An optical encoder rides on the tail of a motor shaft. Its housing holds the bearings and carries a detector board, whose chip must stand 0.35 mm from a spinning glass disc.

Datum: the underside, z = 0, z rearward from the motor; angles about the axis.
- Two bearings, 13 mm outside and 5 mm wide, at z = -3 to 2 and 6 to 11. Their inner rings are 8.2 mm across; an 8 mm shaft leaves at the rear.
- Detector board: underside at z = 12, two M2 screws at radius 19.3 mm and two 2.5 mm dowels at radius 12.5 mm, at 213 and 327 degrees.
- Dust ring, 48 mm across, standing at z = 11; two M2 screws at radius 21 mm, at 0 and 180 degrees, pass through it.
- Spring leaf under z = 0: two M2 screws at radius 21.5 mm, at 90 and 270 degrees.
- Room: a 53 mm circle; a wall at z = -4.5.
- Up to 95 °C, light loads.
- 20,000 a year.

The 0.35 mm gap depends on the board's pads standing square to the bearings, so both must be cut in one stiff piece. A380 is die-cast close to shape, and the pads are faced from the finished bearing bore.

The bore is 13.02 mm and runs from z = -3 to a shoulder at z = 11. The hole in that shoulder is 10.5 mm, so it touches only the outer ring.

A 2.5 mm deck joins this hub to a skirt 51.6 mm across with 2 mm walls, which stiffens the deck and stays within the 53 mm circle. Two pads, 5 mm wide and 1 mm high, each run from a dowel to its screw. Only these small faces need facing for the board, not the whole deck, and the board's middle stays free.

A rim 1 mm high and 48.3 mm inside centres the dust ring. Bosses under the deck lengthen the M2 threads, and two posts reach down to z = 0 for the leaf.

The part in CadQuery (millimetres):

```python
"""Encoder housing. Stands on the leaf's tabs at z = 0."""

import math
import cadquery as cq

FRAME_L = 103.5
BRACKET_T = 7.5
HOUSING_L = 44.5
BRACKET_Z = FRAME_L
HOUSING_Z = BRACKET_Z + BRACKET_T
COVER_Z = HOUSING_Z + HOUSING_L
CORE_DRAFT = 1.5
BOSS_DRAFT = 3
STEP_CHAMFER = 0.3
SPIGOT_L = 4.2
ENCODER_BEARING = (6, 13, 5, 8.2)  # 686
ENCODER_BEARING_Z = (157, 166)
SEAT_PLAY = 0.02
LEAF_T = 0.3
TAB_SCREW_R = 21.5
TAB_BOSS_D = 5.5
TAB_THREAD = 6.5
SKIRT_D, SKIRT_WALL, DECK_H, DECK_T, DECK_STEP = 51.6, 2, 11, 2.5, 1
ENCODER_HUB_D, ENCODER_SHOULDER_D, SMALL_BOSS_D, DECK_BOSS_H = 18, 10.5, 5, 2.5
DUST_RING_D = 48
DUST_RING_PLAY = 0.3
BOARD_SCREW_R = 21
DETECTOR_SCREW_R, DETECTOR_SCREW_ANGLES = 19.3, (213, 327)
DOWEL_R = 12.5
DOWEL_D = 2.5
DOWEL_FIT = 0.02
LEAF_Z = COVER_Z + SPIGOT_L
ENCODER_Z = LEAF_Z + LEAF_T


def tan(degrees):
    return math.tan(math.radians(degrees))


def polar(r, degrees):
    return r * math.cos(math.radians(degrees)), r * math.sin(math.radians(degrees))


def on_circle(r, angles):
    return [polar(r, a) for a in angles]


TAB_PLACES = on_circle(TAB_SCREW_R, (90, 270))


def detector_pads():
    """Under each end of the detector board, from its dowel to its screw."""
    pad = (
        cq.Workplane("XY", origin=(0, 0, DECK_H))
        .center((DOWEL_R + DETECTOR_SCREW_R) / 2, 0)
        .slot2D(DETECTOR_SCREW_R - DOWEL_R + SMALL_BOSS_D, SMALL_BOSS_D)
        .extrude(DECK_STEP, taper=2 * BOSS_DRAFT)
    )
    left, right = [pad.rotate((0, 0, 0), (0, 0, 1), angle) for angle in DETECTOR_SCREW_ANGLES]
    return left.union(right)


def skirt(z):
    return SKIRT_D / 2 - z * tan(CORE_DRAFT)


under, top = DECK_H - DECK_T, DECK_H + DECK_STEP
nose = ENCODER_BEARING_Z[0] - ENCODER_Z
floor = ENCODER_BEARING_Z[1] + ENCODER_BEARING[2] - ENCODER_Z
lip, bearing_r, hub_r = (DUST_RING_D + DUST_RING_PLAY) / 2, (ENCODER_BEARING[1] + SEAT_PLAY) / 2, ENCODER_HUB_D / 2

housing = (
    cq.Workplane("XZ")
    .polyline([
        (skirt(0) - SKIRT_WALL, 0),
        (skirt(0), 0),
        (skirt(top), top),
        (lip + 0.1, top),
        (lip, DECK_H),
        (hub_r - 0.6, DECK_H),
        (hub_r - 0.7, top),
        (ENCODER_SHOULDER_D / 2, top),
        (ENCODER_SHOULDER_D / 2, floor),
        (bearing_r, floor),
        (bearing_r, nose + STEP_CHAMFER),
        (bearing_r + STEP_CHAMFER, nose),
        (hub_r, nose),
        (hub_r + (under - nose) * tan(BOSS_DRAFT), under),
        (skirt(under) - SKIRT_WALL, under),
    ])
    .close()
    .revolve(360, (0, 0, 0), (0, 1, 0))
    .edges("%CIRCLE")
    .filter(lambda e: abs(e.Center().z - under) < 0.01)
    .fillet(1)
)
housing = housing.union(detector_pads())

# bosses for the dust ring's screws
ring_bosses = (
    cq.Workplane("XY", origin=(0, 0, under))
    .polarArray(BOARD_SCREW_R + 0.7, 0, 360, 2)
    .slot2D(SMALL_BOSS_D + 1.4, SMALL_BOSS_D)
    .extrude(-DECK_BOSS_H, taper=2 * BOSS_DRAFT)
)
housing = housing.union(ring_bosses)

# and for the leaf's
boss_r, boss_end = TAB_BOSS_D / 2, skirt(under) - SKIRT_WALL / 2
tab_boss = (
    cq.Workplane("XY", origin=(0, 0, under))
    .moveTo(boss_r, boss_end)
    .lineTo(boss_r, TAB_SCREW_R)
    .threePointArc((0, TAB_SCREW_R - boss_r), (-boss_r, TAB_SCREW_R))
    .lineTo(-boss_r, boss_end)
    .close()
    .extrude(-under, taper=CORE_DRAFT)
)
housing = housing.union(tab_boss).union(tab_boss.mirror("XZ"))

screws = (
    cq.Workplane("XY")
    .pushPoints(on_circle(DETECTOR_SCREW_R, DETECTOR_SCREW_ANGLES) + on_circle(BOARD_SCREW_R, (0, 180)))
    .circle(2 / 2)  # M2
    .extrude(top)
)
tab_screws = cq.Workplane("XY").pushPoints(TAB_PLACES).circle(2 / 2).extrude(TAB_THREAD)  # M2
dowels = (
    cq.Workplane("XY")
    .pushPoints(on_circle(DOWEL_R, DETECTOR_SCREW_ANGLES))
    .circle((DOWEL_D - DOWEL_FIT) / 2)
    .extrude(top + 1)
)

result = housing.cut(screws).cut(tab_screws).cut(dowels)
```
